A travelling carriage drags one end of a plastic energy chain along under its steel deck. Your part holds that end to the deck.

The chain ends in a flat tab, 140 mm wide and 40 mm long, 4 mm thick, with two 6.6 mm holes 70 mm apart across its width. The tab's upper face must lie 25 mm below the deck's underside. The deck is 20 mm plate, painted after all welding is done. The chain is screwed on from below, late in assembly, by someone working in a low gap.

Allow 500 N of pull along the travel. Indoors, with dust. 20 a year.

The job is to fill a 25 mm gap and offer two threads, so a solid bar does it. I take S235 flat bar, 30 × 25 mm, and saw it to 140 mm, the width of the tab. It is welded to the deck before painting, which leaves nothing loose to hold up in the low gap later.

Two M6 threads, 70 mm apart, run right through the 25 mm height. The fitter needs only to offer up the tab and drive two screws from below. Both threads are plugged while the deck is painted, or paint would fill them.

The pull of 500 N acts 25 mm below the deck, which tips the bar with 12.5 N m. Across a 30 mm base that is about 400 N along each weld, which is very little.

A folded bracket would be lighter, but it would need a bend and nuts. One saw cut and two tapped holes are less work.

The model, in FreeCAD:

```python
"""Chain hanger. x runs along the travel, y up to the deck and z across; the origin is the bar's middle, 12.5 mm below the deck's underside."""

import FreeCAD as App
import Part
from FreeCAD import Vector

BED_LIFT = 5
BED_CROSS = (80, 40, 4)
BED_FLOOR_T = 3
TROUGH_T = 2
DECK_Z = 335
DECK_T = 20
BED_FLOOR_Z = BED_LIFT + BED_CROSS[1]
DECK_UNDER = DECK_Z - DECK_T
CHAIN_WIDTH = 140
CHAIN_HEIGHT = 50
CHAIN_R = 95
CHAIN_FLOOR = BED_FLOOR_Z + BED_FLOOR_T + TROUGH_T
CHAIN_TOP = CHAIN_FLOOR + 2 * CHAIN_R + CHAIN_HEIGHT  # 25 under the deck, for its camber
CHAIN_HOLES = [(0, -70 / 2), (0, 70 / 2)]
CHAIN_TAB = 40
high = DECK_UNDER - CHAIN_TOP

anchor = Part.makeBox(
    CHAIN_TAB - 10, high, CHAIN_WIDTH,
    Vector(-(CHAIN_TAB - 10) / 2, -high / 2, -CHAIN_WIDTH / 2),
)
for x, z in CHAIN_HOLES:
    anchor = anchor.cut(Part.makeCylinder(6 / 2, high, Vector(x, -high / 2, z), Vector(0, 1, 0)))

result = anchor
Part.show(result)
```
